- Holds the middle of a large ABS cover panel against a steel frame, with nothing visible outside.
- The panel's smooth inner face lies on a steel tab 4 mm thick. This part is bonded to the panel just above the tab's upper edge and reaches down behind the tab.
- To fit the panel, it is laid on about 9 mm high and slid down. It must find the tab blind.
- The panel grows and shrinks along the slide, so 3 mm must stay free above the tab's edge.
- Load: a hand prying at the panel's edge, 50 N on one hook.
- 2,000 a year.

Bonding asks for a generous foot in the panel's own plastic, so the hook is ABS with a foot 24 mm wide and about 29 mm long. At 2,000 a year a small mould is the natural choice, and the constant profile keeps it simple.

From the foot the hook steps back behind the tab, and a tongue reaches 8 mm below the tab's edge. The step stands 3 mm above that edge, which is the free movement the panel needs.

Only a 1 mm wide nose bears on the back of the tab, 4 mm from the panel's side of it. The rest is relieved by 0.2 mm, so only this strip must be held to size in the mould. Friction is no lower for it, as that follows the force and not the area. Below the nose the tongue slopes away at 16 degrees and finds the tab by itself.

At 50 N the tongue bends over 7 mm: 350 N mm on a section 24 x 2.4 mm is 15 MPa, which ABS carries in a plain section. But prying pulls open the inside corner between tongue and step: if it were sharp, the peak there would be more than twice as high, over 30 MPa, where ABS yields at about 40. So this corner has a radius of 0.5 mm, which brings the peak to about 23 MPa. The radius alone would leave only 2.97 mm free at the tab's back corner, so the step stands back there by 0.05 mm, which keeps the 3 mm.

The part in CadQuery (millimetres):

```python
"""Panel hook. Its foot is bonded to the panel; its tongue has a lead-in of 16 degrees, and a nose that bears on the back of the frame's tab."""

import math
import cadquery as cq

BOND = 0.1  # glue line on the back panel
PANEL_HOOK = (24, 2.5, 30, 8)  # it slides down behind a tab of the frame: width, thickness, bonded foot, reach
HOOK_FLOAT = 3  # over the tab's edge
HOOK_CORNER = (0.5, 0.05)  # between tongue and step, where prying pulls: radius, and how far it is set back to clear the tab
FRAME_T = 4

HOOK_SOLE = -BOND - PANEL_HOOK[1]
HOOK_BACK = HOOK_SOLE - FRAME_T
HOOK_ROOT, HOOK_END, HOOK_NOSE = HOOK_FLOAT + PANEL_HOOK[1], HOOK_FLOAT + PANEL_HOOK[2], -PANEL_HOOK[3]
PANEL_HOOK_PROFILE = ((HOOK_NOSE, HOOK_BACK), (HOOK_ROOT, HOOK_BACK), (HOOK_ROOT + 1, HOOK_SOLE), (HOOK_END, HOOK_SOLE), (HOOK_END, -BOND), (HOOK_FLOAT + 0.6, -BOND),
                      (HOOK_FLOAT + HOOK_CORNER[1], -FRAME_T - 0.2), (HOOK_NOSE + 5.5, -FRAME_T - 0.2), (HOOK_NOSE + 4.5, -FRAME_T), (HOOK_NOSE + 3.5, -FRAME_T), (HOOK_NOSE, -FRAME_T - 1))

width = PANEL_HOOK[0]
hook = (
    cq.Workplane("YZ")
    .polyline(PANEL_HOOK_PROFILE)
    .close()
    .extrude(width, both=True)
    .edges(cq.selectors.NearestToPointSelector((0, HOOK_FLOAT + HOOK_CORNER[1], -FRAME_T - 0.2)))
    .fillet(HOOK_CORNER[0])
)

draft = -HOOK_BACK * math.tan(math.radians(1))
sides = (
    cq.Workplane("XZ")
    .polyline([(-width / 2, HOOK_BACK), (width / 2, HOOK_BACK), (width / 2 - draft, 0), (-width / 2 + draft, 0)])
    .close()
    .extrude(2 * HOOK_END, both=True)
)

result = hook.intersect(sides)
```
